- Frames the window of a drone's camera housing, and shades the lens.
- Datum: the floor of a round pocket in the housing's front. The pocket is 44.5 mm across, and a 35.5 mm hole goes on through its floor.
- The housing is a drum of 56 mm radius, whose crest lies 6 mm ahead of the datum.
- The window is a glass disc, 30 mm across and 1.5 mm thick, to be bonded in from behind.
- The lens is 26 mm across, and its front stands 5.5 mm behind the datum. It rolls, so it must touch nothing.
- Low sun should not glare on the inside.
- It works outdoors in dry weather and carries no load but its own. 25 a year.

Glare and a clean seat for the glass settle the shape. Ahead of the window the bore opens in steps, from 27 to 34, 37 and 40 mm. These break up light that comes in at a slant, and the dark anodised finish absorbs more of it.

The ring is turned from 6061-T6, the steps from the front, then spigot and seat from the back. It is 44 mm across and 7 mm long, so its face stands 1 mm proud of the drum's crest. A 35 mm spigot, 5 mm long, centres it in the hole, with 0.25 mm a side for glue.

The window drops into a 30.1 mm seat against a ledge about 1.5 mm wide, so a push from inside can't force it out. It ends 2 mm ahead of the lens.

The model, in build123d:

```python
"""Lens ring. Its face is z = 0; the steps shade the lens."""

from build123d import *

LENS_RING_D = 44
LENS_RING_L = 7
LENS_RING_EDGE = 0.8
LENS_SPIGOT_D = 35
LENS_SPIGOT_L = 5
LENS_STEPS = [(40, 2), (37, 4), (34, 6), (27, 9)]  # bore, down to this depth
WINDOW_SEAT_D = 30.1


def turned(points, plane=Plane.XZ):
    """A half section for revolve, from (radius, height) corners."""
    with BuildSketch(plane) as section:
        with BuildLine():
            Polyline(*points, close=True)
        make_face()
    return section.sketch


back = LENS_RING_L + LENS_SPIGOT_L
bore = [(d / 2, -z) for (d, depth), start in zip(LENS_STEPS, [0] + [depth for _, depth in LENS_STEPS]) for z in (start, depth)]
with BuildPart() as ring:
    revolve(turned(bore + [(WINDOW_SEAT_D / 2, -LENS_STEPS[-1][1]), (WINDOW_SEAT_D / 2, 0.3 - back), (WINDOW_SEAT_D / 2 + 0.3, -back), (LENS_SPIGOT_D / 2 - 0.4, -back), (LENS_SPIGOT_D / 2, 0.4 - back),
                           (LENS_SPIGOT_D / 2, -LENS_RING_L), (LENS_RING_D / 2, -LENS_RING_L), (LENS_RING_D / 2, -LENS_RING_EDGE), (LENS_RING_D / 2 - LENS_RING_EDGE, 0)]), Axis.Z)

result = ring.part
```
